Two fixed gear pins in a steering servo need support at their upper ends, in a roof of glass-filled nylon. The same support should locate the roof sideways on the pins, so no play is wanted, yet the roof must push on by hand pressure and come off for repair.

The pins are ground to 1.98 mm and have 0.3 mm chamfers. Measured upward from the required shoulder face, each pin reaches 1.8 mm. The nylon boss around it is 5.6 mm wide, starts at 0.15 mm and can be hollowed to 2.0 mm. A steel gear runs 0.1 mm below the shoulder face and may touch it.

The pins do not turn. The worse one pushes sideways with about 135 N at stall. Both places use the same piece, so 60,000 are needed a year.

Nylon alone would not keep a close bore under a hard pin that pushes 135 N from side to side, so a metal bush spreads the load. The hole in the boss has a 0.3 mm lead-in and the bush's inner end a 0.15 mm chamfer, so 1.4 mm of the boss's 1.85 mm bears. At 3.6 mm across, the plastic sees 135 / (3.6 x 1.4), about 27 MPa, which glass-filled nylon carries, and the boss keeps a wall of 1 mm.

I turn it from C360 brass and knurl the outside, so that it holds when pressed in. The bore is reamed to 1.98 mm, the same as the pin: it slides on with a push and leaves no play.

The length of 2.0 mm fills the boss and leaves the end 0.15 mm proud, so the gear below touches brass and not nylon. That end has a 0.3 mm chamfer in the bore to find the pin. The outer edges are broken by 0.15 mm to enter the plastic.

CAD program (build123d, mm):

```python
"""Bush. In the roof. Knurled outside, so that it holds in the plastic. Drawn upside down: the shoulder face is at z = 2, and z = 0 lies deepest in the boss."""

from build123d import *

MOUTH = 0.3  # the lead-in of seats, bores and pins
PIN_D = 1.98
BUSH_D = 3.6
BUSH_L = 2
LEAD_IN = 0.15


def turned(profile):
    """A solid of revolution about z from (radius, z) corners."""
    return Solid.revolve(Face(Wire.make_polygon([(r, 0, z) for r, z in profile])), 360, Axis.Z)


def bored(outside, bore, top=0.1, bottom=0.1):
    """Closes a blank's outline round a bore, with a chamfer at each end: the larger one leads its mate in."""
    z0, z1, r = outside[0][1], outside[-1][1], bore / 2
    return [*outside, (r + top, z1), (r, z1 - top), (r, z0 + bottom), (r + bottom, z0)]


def bush_blank(length):
    return [(BUSH_D / 2 - LEAD_IN, 0), (BUSH_D / 2, LEAD_IN), (BUSH_D / 2, length - LEAD_IN), (BUSH_D / 2 - LEAD_IN, length)]


with BuildPart() as bush:
    add(turned(bored(bush_blank(BUSH_L), PIN_D, top=MOUTH)))

result = bush.part
```
